Each weapon hit shakes this 150 g combat robot at about 3,700 m/s². Its right drive motor is fixed to the side plate by the gearbox face only and needs support along its length.

- Motor: 12 wide, 10 high, 24 mm long from the plate's inner face, 9.5 g, so about 35 N in a hit. The round can has flats top and bottom.
- Electrical tags on the far end must stay free.
- The plate is 1.6 mm thick, with two holes for M2 screws. Measured from the motor's shaft axis they lie 5.9 forward and 8.8 up, and 5.9 rearward and 8.8 down.
- The holder goes on after the motor is screwed to the plate.
- Indoor use, room temperature.
- One a year.

The motor is already on the plate, so the support has to slide over it from behind: a square sleeve, 16 x 13.6 mm outside and 20 long. That leaves the last 4 mm of the motor and its tags free.

The opening is 12.3 x 10.3, 0.15 mm clear on each side. It touches the motor only in a collar near each end; between them the walls are relieved to 0.9 mm, which saves mass and keeps a long printed bore from binding. A 0.3 mm chamfer at the plate end helps it start over the motor.

Two ears at opposite corners, 9.6 mm long with 1.6 mm pilot holes, take thread-forming M2 screws through the plate. Placed diagonally, they resist rocking in both directions.

I print it in ABS, standing on the face that meets the plate. That face comes out flat, and the sleeve rises straight from it.

CAD program (build123d, mm):

```python
"""Motor holder."""

from build123d import *

PILOT = 1.6  # for 2 mm thread-forming screws
LEAD_IN = 0.3
N20_W = 12
N20_H = 10
HOLDER_W, HOLDER_H, HOLDER_L = 16, 13.6, 20
HOLDER_PLAY = 0.3
RELIEF_WALL, RELIEF_COLLAR = 0.9, 2  # the sleeve bears on the motor at its two ends only
EAR_R, EAR_L, EAR_RISE = 2.1, 9.6, 8.8
EARS = [(side * (EAR_R - HOLDER_W / 2), side * EAR_RISE) for side in (1, -1)]
WALL = 1


def motor_sleeve():
    """Square sleeve for an N20 gearmotor (12 x 10), with two screw ears; it runs from y = 0 along +y."""
    with BuildPart(mode=Mode.PRIVATE) as sleeve:
        with BuildSketch(Plane.XZ):
            Rectangle(HOLDER_W, HOLDER_H)
        extrude(amount=-HOLDER_L)
        with BuildSketch(Plane.XZ):
            with Locations(*EARS):
                Circle(EAR_R)
            with Locations(*[(x, z / 2) for x, z in EARS]):
                Rectangle(2 * EAR_R, EAR_RISE)
        extrude(amount=-EAR_L)
        with BuildSketch(Plane.XZ):
            Rectangle(N20_W + HOLDER_PLAY, N20_H + HOLDER_PLAY)
            with Locations(*EARS):
                Circle(PILOT / 2)
        extrude(amount=-HOLDER_L, mode=Mode.SUBTRACT)
        with BuildPart(mode=Mode.SUBTRACT) as relief:
            with Locations((0, HOLDER_L / 2, 0)):
                Box(HOLDER_W - 2 * RELIEF_WALL, HOLDER_L - 2 * RELIEF_COLLAR, HOLDER_H - 2 * RELIEF_WALL)
            chamfer(relief.edges().filter_by(Axis.Y, reverse=True), WALL)
        chamfer(sleeve.faces().sort_by(Axis.Y)[0].inner_wires().sort_by(SortBy.LENGTH)[-1].edges(), LEAD_IN)
    return sleeve.part


sleeve = motor_sleeve()
with BuildPart() as holder:
    mirror(sleeve, Plane.XZ)

result = holder.part
```
